A pump lever turns on a pair of link plates, and this part is the pivot between them.

1. The lever has two cheeks, 2.5 mm thick, with 8 mm holes. Their outer faces are 17.4 mm apart.
2. Round each hole the cheek is pressed in by 1.5 mm. This recess is 13 mm across at its floor and 16 mm at its mouth, and the floors are 14.4 mm apart.
3. Between the cheeks lie two plates, 8 mm thick together, also with 8 mm holes.
4. Load: up to 6 kN from the plates, at every pump stroke, shared by the two cheeks. The joint rocks through about 50 degrees.
5. It must not work out in use, and a repairer must be able to remove it with pliers.
6. It is exposed to rain and dirt.
7. The yearly quantity is 100,000.

Bending decides the strength. Each cheek carries 3 kN, with its centre 3.95 mm outside that of the plate next to it, so a 7.8 mm pin sees about 11.9 Nm and 254 MPa. I use bolt steel 23MnB4, hardened, which also resists wear. The pin has 0.2 mm of play in its holes.

Cold heading forms the head without waste. At 11.5 mm across and 2.5 mm high, the head sits on the floor of one recess.

The other end is held by a 2 mm split pin, which pliers can remove. Its cross hole is centred 17.2 mm under the head. From that recess floor to the far cheek's outer face is 15.9 mm, so the hole begins 0.3 mm outside the face and the split pin's legs can open freely. The pin ends 20.9 mm under the head, with a small chamfer to lead it in.

CAD program (FreeCAD, mm):

```python
"""Short pin."""

import FreeCAD as App
import Part
from FreeCAD import Vector

SOCKET_T = 2.5
CHEEK_GAP = 6.2
DIMPLE_H = 1.5
PIN_D = 7.8
PIN_HEAD = (11.5, 2.5)
PIN_TAIL = 5
COTTER_HOLE, COTTER_GAP = 2, 1.3
CHEEK_OUT = CHEEK_GAP + SOCKET_T
SHORT_GRIP = 2 * CHEEK_OUT - DIMPLE_H


def turned(*profile):
    """A solid of revolution about z, from (radius, height) corners."""
    points = [Vector(r, 0, z) for r, z in profile]
    face = Part.Face(Part.makePolygon(points + points[:1]))
    return face.revolve(Vector(0, 0, 0), Vector(0, 0, 1), 360)


def pin_profile(grip):
    r, head, end = PIN_D / 2, PIN_HEAD[0] / 2, -grip - PIN_TAIL
    return [(0, end), (r - 0.6, end), (r, end + 0.6), (r, 0), (head, 0), (head, PIN_HEAD[1] - 0.5), (head - 0.5, PIN_HEAD[1]), (0, PIN_HEAD[1])]


grip = SHORT_GRIP

cotter_hole = Part.makeCylinder(
    COTTER_HOLE / 2, 2 * PIN_D, Vector(0, -PIN_D, -grip - COTTER_GAP), Vector(0, 1, 0)
)

result = turned(*pin_profile(grip)).cut(cotter_hole)
Part.show(result)
```
